This part closes the rear of a 2 kW servo motor and carries its rear bearing. Datum: the joint face to the frame, on the shaft axis; z runs rearward, y up, in mm.

- Frame: spigot 168, 5.5 long, with an O-ring 1.5 to 3.65 from the joint face. Four M8 threads on a 184 circle, at 30° and every 90°. A 4 mm dowel at (−52.5, −71) stands 3.5 out and may sit 0.1 off.
- Steel bearing liner: 68.08 outside over its first 11, from z 4 to 23. It brings 2,840 N radially. Inside it a wave washer, 51 × 61, presses on this part at z 23 with 180 N.
- Encoder: seats at z 32; pilot 60, 5.5 long, with an O-ring at the same distance from its seat; M4 screws on a 91 circle at 40° and every 90°; dowel at (0, −38). Its 32 mm coupling turns on the axis from z 22.
- Connector box: seats at y 87.2; M5 screws at x ±35.5, z 7 and 26.5. Four 3 mm leads pass up into it, through a gasket that seals on this part, 41.8 wide and from z 2.6 to 29.9.
- Live winding ends reach z 16.8, out of a live ring 109 to 150 across that ends at z 16; keep 3 clear.
- The rotor, 105 across, turns up to z 2.
- One earth lead ends here, in an M4 lug 0.8 thick.

Coolant splash, IP67; 10,000 a year.

Three faces carry precise seats, and the inside must be hollow round the winding. At 10,000 a year that is a die casting in A380, with a slide for the box's side.

The bearing hub starts at z 4, 2 mm behind the rotor, and is 76 mm across there, round the 68 mm liner. The bore's lead-in leaves 10 of the liner's tight 11 mm in contact, and there the load is only 2,840 / (68 × 10) = 4.2 MPa. A groove 4 mm deep in the rear face thins the hub's thick root.

The rear wall is 4 mm, stiffened by seven ribs 4 mm wide. They start at z 20, 3.2 mm behind the live ends. Four of them run under the encoder's screws.

Both registers are 6 mm deep for spigots of 5.5, so the flat faces meet first. The O-rings bear on the plain bores, past lead-ins 1 mm long. The frame's dowel gets a 4.4 mm hole, which takes up its 0.1 mm of error. A window of 34 × 19 mm lets the leads through, and leaves the gasket over 3 mm of flat metal all round. The earth boss is spot-faced to 10 mm and kept bare, so that the lug touches metal. The lug lies 3.6 mm behind the live ring, and the head of its screw stays 5 mm inside the ring's bore. The winding ends come within 2.8 mm of the lug's plane, so its tongue, 4.5 mm wide, must point straight up from the screw at (−11, 44): the nearest end, at (−20, 55), is then 6 mm to its side.

The model, in CadQuery:

```python
"""Rear bracket."""

import math
import cadquery as cq

STOCK = 0.5  # on cast faces that are machined
CORE_DRAFT, DEEP_DRAFT, SHORT_DRAFT = 2.5, 1.8, 4
CAST_R, ROOT_R = 1.5, 0.8
LEAD = 0.5  # lead-in chamfers
PITCH = {2.5: 0.45, 3: 0.5, 4: 0.7, 5: 0.8, 8: 1.25}
TAP_DRILL = {2.5: 2.05, 3: 2.5, 4: 3.3, 5: 4.2, 8: 6.8}
CLEARANCE = {2.5: 2.9, 3: 3.4, 4: 4.5, 5: 5.5, 8: 9}
SPIGOT_L = 5.5
DOWEL_D, DOWEL_L, DOWEL_OUT, DOWEL_HOLE = 4, 10, 3.5, 4.2
FLANGE_T = 16.5
TIE_CIRCLE, TIE_ANGLE = 184, 30  # the M8 body screws
RIB_W, BOSS_D = 4, 8.5
FRAME_L, BODY_H, BODY_W, BODY_EDGE_W = 56, 175, 174.6, 170
LOBE_W = 114
TUBE_D = 177
EDGE_R = 1.8
REAR_REGISTER_D = 168
FRAME_DOWEL_AT, FRAME_DOWEL_HOLE = (-52.5, -71), 4.4  # the hole in the rear bracket leaves room for the frame to swell round the stator
REAR_Z, REAR_L, SCALLOP_R, REAR_DRAFT = FLANGE_T + FRAME_L, 32, 15, 0.7
PAD_Y, REAR_FACE, REAR_EDGE_R = 87.2, REAR_L - 0.3, 1.2  # the face stays as cast, round the turned seat of the encoder
REAR_ROOM_D, REAR_WALL, REAR_RIB_Z = REAR_REGISTER_D - 0.6, 4, 20  # ribs and earth lug stand over 3 from the live ring
REAR_HUB_D, REAR_HUB_Z, REAR_WEB_D = 76, 4, 40
HUB_GROOVE_CIRCLE, HUB_GROOVE_W, HUB_GROOVE_ARC, HUB_GROOVE_DEPTH = 69, 4, 340, 4.5  # under the encoder's flange
REAR_RIBS = (0, 180, 270)  # besides those under the encoder screws
LOBE_CORES, LOBE_CORE_D, LOBE_ROOF = (167, 108), 173, 5
LOBE_PIN_D, LOBE_PIN_L, LOBE_PIN_CIRCLE, LOBE_PIN_SPREAD = 5, 25, 178, 5.6
LOBE_BLADE_L, LOBE_BLADE_SPREAD = 9.5, 7
PAD_POCKETS = ((27.5, 6, 25, 3.5), (33.5, 11, 9.5, 4.5))  # place, width, length, depth
LINER_D = 68
LINER_L = 19
WINDOW_W, WINDOW_FROM, WINDOW_TO, WINDOW_R, WINDOW_DEPTH = 34, 7.5, 26.5, 5, 9
EARTH_AT = (-11, 44)
EARTH_SEAT_D, EARTH_SEAT_Z = 10, REAR_RIB_Z + 0.4  # spot-faced and kept free of paint, so that the lug lies on bare metal
BASE_W = 85
BASE_FLAT = 55
BASE_CIRCLE, BASE_ANGLE = 91, 40
BASE_PILOT_D = 60
BASE_DOWEL_AT = (0, -38)
BOX_Z = 80
FOOT_W = 82
BOX_SCREWS = [(x, y) for x in (-0.5, 19) for y in (-35.5, 35.5)]


def polar(diameter, angle):
    return diameter / 2 * math.cos(math.radians(angle)), diameter / 2 * math.sin(math.radians(angle))


def four(diameter, angle):
    return [polar(diameter, angle + 90 * k) for k in range(4)]


def slope(height, angle):
    """What a diameter loses over that height of draft."""
    return 2 * height * math.tan(math.radians(angle))


def turned(points, angle=360):
    """A half section revolved about Z, from (diameter, z)."""
    half = cq.Workplane("XZ").polyline([(d / 2, z) for d, z in points]).close()
    return half.revolve(angle, (0, 0, 0), (0, 1, 0))


def filled(contour):
    """The solid between a contour and the axis."""
    return turned([(0, contour[0][1]), *contour, (0, contour[-1][1])])


def core(profile, depth, angle=CORE_DRAFT, radius=CAST_R):
    """The cores of pockets: a drafted prism with a rounded end on each face of the profile."""
    end = cq.selectors.DirectionMinMaxSelector(profile.plane.zDir * depth)
    return profile.extrude(depth, taper=angle).faces(end).edges().fillet(radius)


def drill_depth(size, thread):
    return thread + 2 * PITCH[size]


def drilled(diameter, depth, mouth=()):
    """A blind hole down from z = 0, with the point of a carbide drill."""
    contour = [*(mouth or [(diameter, 0)]), (diameter, -depth)]
    return turned([(0, 0), *contour, (0, -depth - diameter / 2 * math.tan(math.radians(20)))])


def tapped(size, thread):
    return drilled(TAP_DRILL[size], drill_depth(size, thread), [(size, 0), (size, -thread), (TAP_DRILL[size], -thread)])


def facing(z):
    """A workplane at that height that looks along +Z."""
    return cq.Workplane("XY", origin=(0, 0, z))


def holes_at(hole, points, z, way=1):
    """The same hole at points of an end face that looks along +Z or -Z."""
    places = [cq.Location(cq.Plane((x, y, z), (1, 0, 0), (0, 0, way))) for x, y in points]
    return cq.Workplane("XY").newObject([hole.val().moved(place) for place in places])


def holes_on_top(hole, points, y):
    """The same hole at places (x, z) on a face that looks up."""
    places = [cq.Location(cq.Plane((x, y, z), (1, 0, 0), (0, 1, 0))) for x, z in points]
    return cq.Workplane("XY").newObject([hole.val().moved(place) for place in places])


DOWEL_IN, DOWEL_DRILL = DOWEL_L - DOWEL_OUT, 3.8


def dowel_seat():
    """Reamed for the dowel, drilled a little deeper."""
    return drilled(DOWEL_DRILL, DOWEL_IN + 1, [(DOWEL_D, 0), (DOWEL_D, -DOWEL_IN), (DOWEL_DRILL, -DOWEL_IN)])


REGISTER_L = SPIGOT_L + LEAD
LINER_FLOOR = REAR_HUB_Z + LINER_L
REAR_REGISTER = [(REAR_REGISTER_D + 2 * LEAD, 0), (REAR_REGISTER_D, 1), (REAR_REGISTER_D, REGISTER_L), (REAR_ROOM_D - 4, REGISTER_L)]
LINER_BORE = [(LINER_D + 2 * LEAD, REAR_HUB_Z), (LINER_D, REAR_HUB_Z + 1), (LINER_D, LINER_FLOOR), (REAR_WEB_D, LINER_FLOOR)]
ENCODER_SEAT = [(REAR_WEB_D, REAR_L - REGISTER_L), (BASE_PILOT_D, REAR_L - REGISTER_L), (BASE_PILOT_D, REAR_L - 1), (BASE_PILOT_D + 2 * LEAD, REAR_L)]
BASE_SCREWS = four(BASE_CIRCLE, BASE_ANGLE)
PAD_SCREWS = [(y, BOX_Z + x - REAR_Z) for x, y in BOX_SCREWS]
BASE_THREAD, PAD_THREAD, EARTH_THREAD = 8, 7.2, 7.5
PAD_CAST = PAD_Y + 1.5 * STOCK


def rear_outline():
    """A cross with crowned sides, flat top and bottom."""
    x, y = BODY_EDGE_W / 2, LOBE_W / 2
    cross = (
        cq.Workplane("XY")
        .moveTo(x, -y)
        .threePointArc((BODY_W / 2, 0), (x, y))
        .lineTo(y, y)
        .lineTo(y, PAD_CAST)
        .lineTo(-y, PAD_CAST)
        .lineTo(-y, y)
        .lineTo(-x, y)
        .threePointArc((-BODY_W / 2, 0), (-x, -y))
        .lineTo(-y, -y)
        .lineTo(-y, -BODY_H / 2)
        .lineTo(y, -BODY_H / 2)
        .lineTo(y, -y)
        .close()
    )
    face = cq.Face.makeFromWires(cross.val())
    face = face.fillet2D(EDGE_R, [v for v in face.Vertices() if math.hypot(v.X, v.Y) > TUBE_D / 2])
    face = face.fillet2D(SCALLOP_R, [v for v in face.Vertices() if math.hypot(v.X, v.Y) < REAR_REGISTER_D / 2])
    return cq.Sketch().face(face.outerWire())


def rounded_rects(points, width, length, radius):
    return cq.Sketch().push(points).rect(width, length).reset().vertices().fillet(radius).reset()


def pad_cores():
    """What the die's slide forms in the box's pad: the window, and pockets under the feet"""
    pad = cq.Plane((0, PAD_CAST, 0), (-1, 0, 0), (0, 1, 0))
    window = rounded_rects([(0, (WINDOW_FROM + WINDOW_TO) / 2)], WINDOW_W, WINDOW_TO - WINDOW_FROM, WINDOW_R)
    cores = core(cq.Workplane(pad).placeSketch(window), -WINDOW_DEPTH, SHORT_DRAFT)
    middle = (PAD_SCREWS[0][1] + PAD_SCREWS[-1][1]) / 2
    for place, width, length, depth in PAD_POCKETS:
        pockets = rounded_rects([(-place, middle), (place, middle)], width, length, 2)
        cores = cores.union(core(cq.Workplane(pad).placeSketch(pockets), -depth, SHORT_DRAFT, ROOT_R))
    return cores


def hub_core():
    """A groove that stops short of the dowel thins the root of the hub"""
    root = HUB_GROOVE_W - slope(HUB_GROOVE_DEPTH, SHORT_DRAFT)
    ring = turned(
        [
            (HUB_GROOVE_CIRCLE - HUB_GROOVE_W, 0),
            (HUB_GROOVE_CIRCLE + HUB_GROOVE_W, 0),
            (HUB_GROOVE_CIRCLE + root, -HUB_GROOVE_DEPTH),
            (HUB_GROOVE_CIRCLE - root, -HUB_GROOVE_DEPTH),
        ],
        HUB_GROOVE_ARC,
    )
    # half a pin rounds each end
    end = turned([(0, 0), (HUB_GROOVE_W, 0), (root, -HUB_GROOVE_DEPTH), (0, -HUB_GROOVE_DEPTH)], 180)
    end = end.translate((HUB_GROOVE_CIRCLE / 2, 0, 0))
    groove = ring.union(end.mirror("XZ")).union(end.rotate((0, 0, 0), (0, 0, 1), HUB_GROOVE_ARC))
    groove = groove.faces("<Z").edges().fillet(1)
    return groove.rotate((0, 0, 0), (0, 0, 1), 90 - HUB_GROOVE_ARC / 2).translate((0, 0, REAR_L + STOCK))


def sharp(vertex, edges):
    """Whether two edges meet at an angle there."""
    ways = [e.tangentAt(k) for e in edges for k in (0, 1) if (e.positionAt(k) - vertex.Center()).Length < 1e-4]
    return len(ways) == 2 and abs(ways[0].dot(ways[1])) < 0.999


def rounded(sketch, radius):
    """The sketch with its sharp corners filleted."""
    outlines = cq.Sketch()
    for face in sketch:
        corners = [v for v in face.Vertices() if sharp(v, face.Edges())]
        outlines = outlines.face(face.fillet2D(radius, corners).outerWire())
    return outlines


def octagon(width, flat):
    return (
        cq.Sketch()
        .rect(width, width)
        .vertices()
        .chamfer((width - flat) / 2)
        .reset()
        .vertices()
        .fillet(CAST_R)
        .reset()
    )


def rear_casting():
    mouth, back = -STOCK, REAR_L + STOCK
    casting = (
        facing(mouth)
        .placeSketch(rear_outline())
        .extrude(REAR_FACE - mouth, taper=REAR_DRAFT)
        .faces(">Z")
        .edges()
        .fillet(REAR_EDGE_R)
    )
    seat = facing(REAR_FACE).placeSketch(octagon(BASE_W, BASE_FLAT)).extrude(back - REAR_FACE, taper=SHORT_DRAFT)
    casting = casting.union(seat)

    # the room for the coil ends, round the bearing hub
    hub = REAR_HUB_Z - STOCK
    room, foot = REAR_ROOM_D - slope(REAR_RIB_Z - mouth, DEEP_DRAFT), REAR_HUB_D + slope(REAR_RIB_Z - hub, CORE_DRAFT)
    casting = casting.cut(filled([(REAR_ROOM_D, mouth), (room, REAR_RIB_Z), (foot, REAR_RIB_Z), (REAR_HUB_D, hub)]))
    pockets = cq.Sketch().circle(room / 2 - 0.1).circle(foot / 2 + 0.2, mode="s")
    for angle in (*REAR_RIBS, *range(BASE_ANGLE, 360, 90)):
        pockets = pockets.push([polar(REAR_ROOM_D, angle)]).rect(REAR_ROOM_D, RIB_W, angle, mode="s")
    for x, y in (*BASE_SCREWS, BASE_DOWEL_AT, EARTH_AT):
        pockets = pockets.push([(x * 0.8, y * 0.8)]).slot(
            0.4 * math.hypot(x, y), BOSS_D, math.degrees(math.atan2(y, x)), mode="s"
        )
    pockets = rounded(pockets.reset().clean(), CAST_R + 0.6)
    casting = casting.cut(core(facing(REAR_RIB_Z).placeSketch(pockets), REAR_FACE - REAR_WALL - REAR_RIB_Z, radius=1))

    # pockets take the mass out of four lobes; the other four keep a column round their screw
    lobes = (
        cq.Sketch()
        .rect(*LOBE_CORES)
        .rect(*LOBE_CORES, 90)
        .circle(LOBE_CORE_D / 2, mode="s")
        .push([(0, BODY_H / 2)])
        .rect(FOOT_W, BODY_H, mode="s")
        .push(four(TIE_CIRCLE, TIE_ANGLE - LOBE_PIN_SPREAD))
        .circle(LOBE_W / 4, mode="s")
        .push([(FRAME_DOWEL_AT[0], FRAME_DOWEL_AT[1] + 2)])
        .rect(LOBE_W / 2, DOWEL_HOLE + 6.6, mode="s")
        .reset()
        .clean()
    )
    lobes = rounded(lobes, CAST_R + 0.4)
    casting = casting.cut(core(facing(mouth).placeSketch(lobes), REAR_FACE - LOBE_ROOF - mouth, DEEP_DRAFT, 0.8))
    pins = facing(mouth).pushPoints(four(LOBE_PIN_CIRCLE, TIE_ANGLE + LOBE_PIN_SPREAD)).circle(LOBE_PIN_D / 2)
    casting = casting.cut(core(pins, LOBE_PIN_L, DEEP_DRAFT, ROOT_R))
    for turn in (180, 270, 360):  # none under the box's pad
        angle = TIE_ANGLE - LOBE_BLADE_SPREAD + turn
        blade = facing(mouth).pushPoints([polar(LOBE_PIN_CIRCLE, angle)]).slot2D(LOBE_BLADE_L, LOBE_PIN_D, angle + 90)
        casting = casting.cut(core(blade, LOBE_PIN_L, DEEP_DRAFT, ROOT_R))

    return casting.cut(pad_cores()).cut(hub_core())


# the end faces and the box's pad are machined flat
machined = cq.Workplane("XY").box(2 * BODY_W, BODY_H + PAD_Y, REAR_L, centered=(True, False, False)).translate((0, -BODY_H, 0))
bracket = rear_casting().intersect(machined)
bracket = bracket.cut(filled([*REAR_REGISTER, (REAR_ROOM_D - 4, REAR_HUB_Z), *LINER_BORE, *ENCODER_SEAT]))
bracket = bracket.cut(facing(0).pushPoints(four(TIE_CIRCLE, TIE_ANGLE)).circle(CLEARANCE[8] / 2).extrude(REAR_L))
bracket = bracket.cut(holes_at(drilled(FRAME_DOWEL_HOLE, DOWEL_OUT + LEAD), [FRAME_DOWEL_AT], 0, -1))
bracket = bracket.cut(facing(EARTH_SEAT_Z).pushPoints([EARTH_AT]).circle(EARTH_SEAT_D / 2).extrude(-REAR_WALL))
bracket = bracket.cut(holes_at(tapped(4, EARTH_THREAD), [EARTH_AT], EARTH_SEAT_Z, -1))
bracket = bracket.cut(holes_at(tapped(4, BASE_THREAD), BASE_SCREWS, REAR_L))
bracket = bracket.cut(holes_at(dowel_seat(), [BASE_DOWEL_AT], REAR_L))
bracket = bracket.cut(holes_on_top(tapped(5, PAD_THREAD), PAD_SCREWS, PAD_Y))

result = bracket
```
